A survey boat's camera looks straight down from under a bracket, in sea water, and must stay dry to IP67, 1 m deep. Design its enclosure, 40 a year. Datum is the bracket's flat underside on the camera's axis. Through the bracket come two M4 screws, 31 mm to either side, reaching 10 mm down, and an M12 × 1.5 cable gland on the axis with 8 mm of thread. The camera board is 32 mm square, on M2.5 screws at a 26 mm square that reach 5.4 mm into their seat; its lens ends 28 mm below that seat. A flat window closes the bottom: 75 mm across and 4 thick, under a clamp ring, with six M3 screws on a 67 mm circle that reach 6.1 mm in. The bracket's skid stands 40 mm from the axis.

The enclosure is a thick cup, turned from acetal bar: it doesn't corrode, takes cut threads and needs no mould.

It is 75 mm across, like the window, which leaves 2.5 mm to the skid. The 50 mm bore clears the board's corners by 2.4 mm, and its 32 mm depth leaves 4 mm between lens and window. The 12.5 mm wall has room for the M4 and M3 threads outside the seal. All of them are blind, so none leaks.

The back wall is 10 mm thick. It holds the gland's 8 mm of thread, and the M2.5 holes stop 2.3 mm short of its top.

A face groove 2.7 mm wide and 1.6 deep takes a 54 × 2 mm O-ring, squeezed by a fifth. At 1 m depth the water presses the window on with 0.01 N/mm² × 2,460 mm² = 25 N.

The model, in FreeCAD:

```python
"""Camera housing. A cup that opens downward, at z = 0."""

import math

import FreeCAD as App
import Part
from FreeCAD import Vector

CAN_D, CAN_L, CAN_BORE, CAN_DEPTH = 75, 42, 50, 32
CAN_SCREW_Y, CAN_TAP_L, GLAND_THREAD = 31, 12, 12
RING_BORE, RING_CORD, RING_GROOVE_W, RING_GROOVE_H = 54, 2, 2.7, 1.6
BEZEL_SCREWS = 6
BEZEL_R = 33.5
BEZEL_TAP_L = 8
MODULE_PITCH = 26
MODULE_TAP_L = 6.2
UP, DOWN = Vector(0, 0, 1), Vector(0, 0, -1)
SIDES = (-1, 1)


def corners(pitch, centre=(0, 0)):
    return [(centre[0] + i * pitch[0] / 2, centre[1] + j * pitch[1] / 2) for i in SIDES for j in SIDES]


housing = Part.makeCylinder(CAN_D / 2, CAN_L)
housing = housing.makeChamfer(0.5, [e for e in housing.Edges if isinstance(e.Curve, Part.Circle)])
housing = housing.cut(Part.makeCylinder(CAN_BORE / 2, CAN_DEPTH))
housing = housing.cut(Part.makeCylinder(GLAND_THREAD / 2, CAN_L))

groove = Part.makeCylinder((RING_BORE + RING_CORD + RING_GROOVE_W) / 2, RING_GROOVE_H)
groove = groove.cut(Part.makeCylinder((RING_BORE + RING_CORD - RING_GROOVE_W) / 2, RING_GROOVE_H))
housing = housing.cut(groove)

for i in range(BEZEL_SCREWS):
    angle = 2 * math.pi * i / BEZEL_SCREWS
    p = Vector(BEZEL_R * math.cos(angle), BEZEL_R * math.sin(angle), 0)
    housing = housing.cut(Part.makeCylinder(1.5, BEZEL_TAP_L, p, UP))
    housing = housing.cut(Part.makeCylinder(1.25, BEZEL_TAP_L + 2, p, UP))

for x, y in corners((MODULE_PITCH, MODULE_PITCH)):
    p = Vector(x, y, CAN_DEPTH)
    housing = housing.cut(Part.makeCylinder(1.25, MODULE_TAP_L, p, UP))
    housing = housing.cut(Part.makeCylinder(1.025, MODULE_TAP_L + 1.5, p, UP))

for side in SIDES:
    p = Vector(0, side * CAN_SCREW_Y, CAN_L)
    housing = housing.cut(Part.makeCylinder(2, CAN_TAP_L, p, DOWN))
    housing = housing.cut(Part.makeCylinder(1.65, CAN_TAP_L + 2.5, p, DOWN))

result = housing
Part.show(result)
```
